- Insulates the copper in one stator slot from the steel core. The motor runs from a 480 V drive, with a hot winding potted in epoxy.
- Slot, from the motor's axis: it lies between two parallel-sided teeth, 7.5 mm wide and 30 degrees apart. Flanks run from 27.7 to 39.8 mm, where the floor stands square to each tooth. Lips close in to a mouth 2.6 mm wide at 26.8 mm.
- The core is 76.3 mm long. At both ends a moulded insulator covers each tooth with a saddle 4.8 mm high.
- A needle winds the coils through the mouth afterwards. Every bit of thickness costs copper.
- Needed: 120,000 a year.

Thin and continuous is what the slot wants, so I cut the liner from 0.25 mm PPSU film on a steel-rule die and crease it hot to the slot's wall. A moulded liner would need a thicker wall and take space from the copper.

It is 82.3 mm long and stands 3 mm out of the core at each end. There it laps the insulators' saddles, so no straight gap leads from wire to steel at the core's edge.

Round the section it follows floor, flanks and lips, with 0.5 mm radii at the creases. On each lip it runs 2.2 mm and stops about 0.2 mm short of the mouth, which covers the lip without putting film in the needle's way.

CAD program (FreeCAD, mm):

```python
"""Slot liner."""

from math import cos, radians, sin
import FreeCAD as App
import Part
from FreeCAD import Vector

SHEET_T = 0.35
SHEETS = 218
STACK_L = SHEET_T * SHEETS
SLOTS = 12
SLOT_ANGLE = 360 / SLOTS
TOOTH_W, TOOTH_ROOT, SLOT_FLOOR, SLOT_R = 7.5, 27.7, 39.8, 0.5
SLOT_MOUTH, MOUTH_END = 2.6, 26.8
LINER_T, LINER_LIP, LINER_PROUD = 0.25, 2.2, 3  # the liner laps the insulators at both ends of the stack
LINER_L = STACK_L + 2 * LINER_PROUD


def polar(radius, angle):
    return radius * cos(radians(angle)), radius * sin(radians(angle))


def turned_by(point, angle):
    c, s = polar(1, angle)
    return point[0] * c - point[1] * s, point[0] * s + point[1] * c


def slot_side(inset=0):
    """The tooth's root and the floor's corner on the +x side of the slot that lies along +y."""
    flank = -TOOTH_W / 2 - inset
    return [turned_by((flank, y), -SLOT_ANGLE / 2) for y in (TOOTH_ROOT, SLOT_FLOOR - inset)]


def slot_wall():
    """The wall of a slot from lip to lip, which the liner follows."""
    side = [(SLOT_MOUTH / 2, MOUTH_END), *slot_side()]
    return side + [(0, SLOT_FLOOR / cos(radians(SLOT_ANGLE / 2)))] + [(-x, y) for x, y in reversed(side)]


def liner_corners():
    """The outer face of the liner: the slot's wall, stopping short of the mouth."""
    lip, root, *rest, _ = slot_wall()
    start = Vector(*root, 0) + (Vector(*lip, 0) - Vector(*root, 0)).normalize() * LINER_LIP
    return [Vector(x, y, 0) for x, y in [(start.x, start.y), root, *rest, (-start.x, start.y)]]


def liner_edges(inset):
    """The liner's line from lip to lip with rounded corners, inset from its outer face."""
    corners = liner_corners()
    # unit normals of the straight runs, pointing into the slot
    normals = [Vector(a.y - b.y, b.x - a.x, 0).normalize() for a, b in zip(corners, corners[1:])]
    edges = []
    start = corners[0] + normals[0] * inset
    for corner, n1, n2 in zip(corners[1:-1], normals, normals[1:]):
        centre = corner + (n1 + n2) * (SLOT_R / (1 + n1.dot(n2)))
        p1, p2, p3 = [centre - n * (SLOT_R - inset) for n in (n1, (n1 + n2).normalize(), n2)]
        edges += [Part.LineSegment(start, p1).toShape(), Part.Arc(p1, p2, p3).toShape()]
        start = p3
    edges.append(Part.LineSegment(start, corners[-1] + normals[-1] * inset).toShape())
    return edges


outer = liner_edges(0)
inner = liner_edges(LINER_T)
first_lip = Part.LineSegment(inner[0].Vertexes[0].Point, outer[0].Vertexes[0].Point).toShape()
last_lip = Part.LineSegment(outer[-1].Vertexes[-1].Point, inner[-1].Vertexes[-1].Point).toShape()
profile = Part.Wire(outer + [last_lip] + inner[::-1] + [first_lip])
liner = Part.Face(profile).extrude(Vector(0, 0, LINER_L))

result = liner
Part.show(result)
```
